A plastic hood covers the main electronics of a spraying drone, and this part keeps rain, spray and hose water out of the joint between the hood and a cast frame. With the middle of the frame's front edge as datum, the rim has its corners at (±139, 0), (±165, 15) and (±111, 156) mm and a flat ledge 16 mm wide inside it; six M4 screws stand about 5 mm in from the edge, and the hood's 3.5 mm flange has a pocket 1.4 mm deep that begins 9 mm in from the edge and runs on inward. The flange must not bow between its screws, the hood comes off for service, and 20,000 are needed a year.

The flange is only 2.1 mm thick over the pocket, with six screws around a rim of some 850 mm. Solid rubber would push it up between them, so I choose soft closed-cell EPDM sponge, which shuts out water and yields easily.

The sheet is 2 mm thick. The pocket closes it to 1.4 mm, a squeeze of 30%, and the flange meets the frame outside it, so the screws can't crush it further.

The strip is 5 mm wide and starts 10 mm in from the rim. That leaves 1 mm of play in the pocket and about 1 mm of ledge inside it. The limp ring could slip off that ledge, so it is glued to the frame, where it stays when the hood comes off. It also passes inside all six screws, so water that follows a screw stays outside the seal. The corners have an 8 mm radius.

A steel-rule die cuts the closed ring in one stroke, with no joint to leak.

CAD program (CadQuery, mm):

```python
"""Hood gasket. The middle of the rim's front edge is at x = 0, y = 132.6; z = 0 is the frame's ledge, and +y points to the rear."""

import math
import cadquery as cq

DIHEDRAL = 1.5
REAR_HINGE, REAR_SWEEP = (220, 202, 578), 21
TAIL_HINGE = (0, 335, 549)
END_ROOT = 45
TOWER_ROOT = 70
TOWER_HALF = 25
RAIL_TOP = 514
DECK_FRONT = 130
DECK_CORNER = 140
DECK_TOP = 612
GASKET = 2
GASKET_IN = 10
GASKET_WIDTH = 5


def tan(degrees):
    return math.tan(math.radians(degrees))


def spot(frame, x=0, y=0, z=0):
    """A point of a frame, in the coordinates that the frame stands in."""
    return (frame * cq.Location(cq.Vector(x, y, z))).toTuple()[0]


def deck_corners(z=RAIL_TOP):
    """Half of the rear frame's plan at a height: its walls lie square to the rear arms and the tail arm."""
    reach = lambda root, hinge_z: root / math.cos(math.radians(DIHEDRAL)) + (z - hinge_z) * tan(DIHEDRAL)
    flat = cq.Location(cq.Vector(*REAR_HINGE), cq.Vector(0, 0, 1), REAR_SWEEP)
    x, y, _ = spot(flat, -reach(TOWER_ROOT, REAR_HINGE[2]), -TOWER_HALF - 8)
    back = TAIL_HINGE[1] - reach(END_ROOT, TAIL_HINGE[2])
    return [(DECK_CORNER, DECK_FRONT), (x, y), (x - (back - y) * tan(REAR_SWEEP), back)]


def deck_plate(by, corner=8):
    half = deck_corners()
    return (
        cq.Workplane("XY")
        .polyline([*half, *((-x, y) for x, y in half[::-1])])
        .close()
        .offset2D(-by, "intersection")
        .extrude(GASKET)
        .edges("|Z")
        .fillet(corner)
    )


DECK_LEAN = (DECK_TOP - RAIL_TOP) * tan(DIHEDRAL)

result = deck_plate(DECK_LEAN + GASKET_IN).cut(deck_plate(DECK_LEAN + GASKET_IN + GASKET_WIDTH))
```
